A servo's mounting tab stands upright in a nylon frame inside a wing. This part holds the tab against a block behind it and is fitted and removed from above. Datum: servo centre; y toward the block, z up from the frame's base.

- Tab: front face at y 6.8, out to x 15.8, z 0 to 12; a locating tongue sits in it at x 14 to 15.8, z 6.
- Frame boss: top at z 6 behind y -2 and at z 5.2 ahead of it. Its face toward the tab slopes at 20°, passing y 3 at z 6 and y 5.2 at z 0.
- Free width: x 11.5 to 17.7.
- Screw: 2 x 7 mm, thread-forming, at x 15.4, y 0, with a 5.5 mm washer.
- The pushrod can press the tab back with 24 N.
- At least 0.2 mm of slack must be taken up.
- 1,500 a year, in damp air.

One vertical screw has to produce a horizontal push, so the part is a wedge. Its back face follows the boss's 20° slope for 3 mm downward. The tail rests on the boss behind y -2, and ahead of that 0.8 mm stays free. Drawing the wedge down by that much moves it 0.8 tan 20° = 0.29 mm toward the tab, more than the slack asked for.

The pressing face runs from 3 mm below the boss's top to 4.4 mm above it, so it bears on the tab both above and below the tongue. Up to the boss's top it is drawn 0.03 mm into the tab, to be tight from the start. Above that its draft leans it back, so the overlap ends 2.9 mm higher and the top edge stands 0.02 mm clear of the tab.

The screw hole is a slot, 2.7 mm along y and 2.3 mm across, which lets the clamp find its place. The plate under the washer is 1.6 mm thick. At 5.6 mm wide, the clamp has 0.3 mm free on each side.

It is moulded in PA6, with 0.6° of draft above the boss. A 0.3 mm chamfer leads the wedge in past the tab.

CAD program (build123d, mm):

```python
"""Right clamp. Z = 0 lies on the boss's top behind y -2, which is z 6 in the brief. The nose is a wedge that presses the tab against the block, above and below its tongue."""

import math
from build123d import *

CASE_H = 26
TAB_Z = 19.8
LEAD_IN = 0.3
FRAME_L = 44
DRAFT = 0.6
TAB_FRONT = TAB_Z - CASE_H / 2
BOSS_TO = 3
BOSS_H = 6
WEDGE, WEDGE_H, SQUEEZE = 20, 3, 0.03
CLAMP_SCREW_X = 15.4
CLAMP_HOLE, CLAMP_SLOT = 2.3, 2.7  # the slot lets the clamp find its place against the tab
CLAMP_IN, CLAMP_OUT, CLAMP_END, CLAMP_T, CLAMP_R = 11.8, 17.4, -3.5, 1.6, 1.9
NOSE_H, NOSE_FLAT, RAMP_FROM = 4.4, 0.8, 3.6


def span(x0, x1, y0, y1, radius=0):
    """A rectangle between these edges."""
    with BuildSketch(mode=Mode.PRIVATE) as outline:
        with Locations(((x0 + x1) / 2, (y0 + y1) / 2)):
            Rectangle(abs(x1 - x0), abs(y1 - y0))
        if radius:
            fillet(outline.vertices(), radius)
    return outline.sketch


def side_view(points):
    """A prism across the whole frame, through these (y, z) points."""
    with BuildPart(mode=Mode.PRIVATE) as prism:
        with BuildSketch(Plane.YZ):
            with BuildLine():
                Polyline(*points, close=True)
            make_face()
        extrude(amount=FRAME_L, both=True)
    return prism.part


def wedge_y(z):
    return BOSS_TO + (BOSS_H - z) * math.tan(math.radians(WEDGE))


front = TAB_FRONT + SQUEEZE
with BuildPart() as clamp:
    with BuildSketch() as plan:
        add(span(CLAMP_IN, CLAMP_OUT, CLAMP_END, front))
        fillet(plan.vertices().group_by(Axis.Y)[0], CLAMP_R)
    extrude(amount=NOSE_H, taper=DRAFT)
    add(side_view([(CLAMP_END, CLAMP_T), (RAMP_FROM, CLAMP_T), (front - NOSE_FLAT, NOSE_H), (CLAMP_END, NOSE_H)]), mode=Mode.SUBTRACT)
    with BuildSketch(Plane.YZ.offset(CLAMP_IN)):
        Polygon((BOSS_TO, 0), (wedge_y(BOSS_H - WEDGE_H), -WEDGE_H), (front, -WEDGE_H), (front, 0), align=None)
    extrude(amount=CLAMP_OUT - CLAMP_IN)
    chamfer(clamp.edges().group_by(Axis.Z)[0].sort_by(Axis.Y)[-1], LEAD_IN)
    with BuildSketch(), Locations((CLAMP_SCREW_X, 0)):
        SlotOverall(CLAMP_SLOT, CLAMP_HOLE, rotation=90)
    extrude(amount=CLAMP_T, mode=Mode.SUBTRACT)

result = clamp.part
```
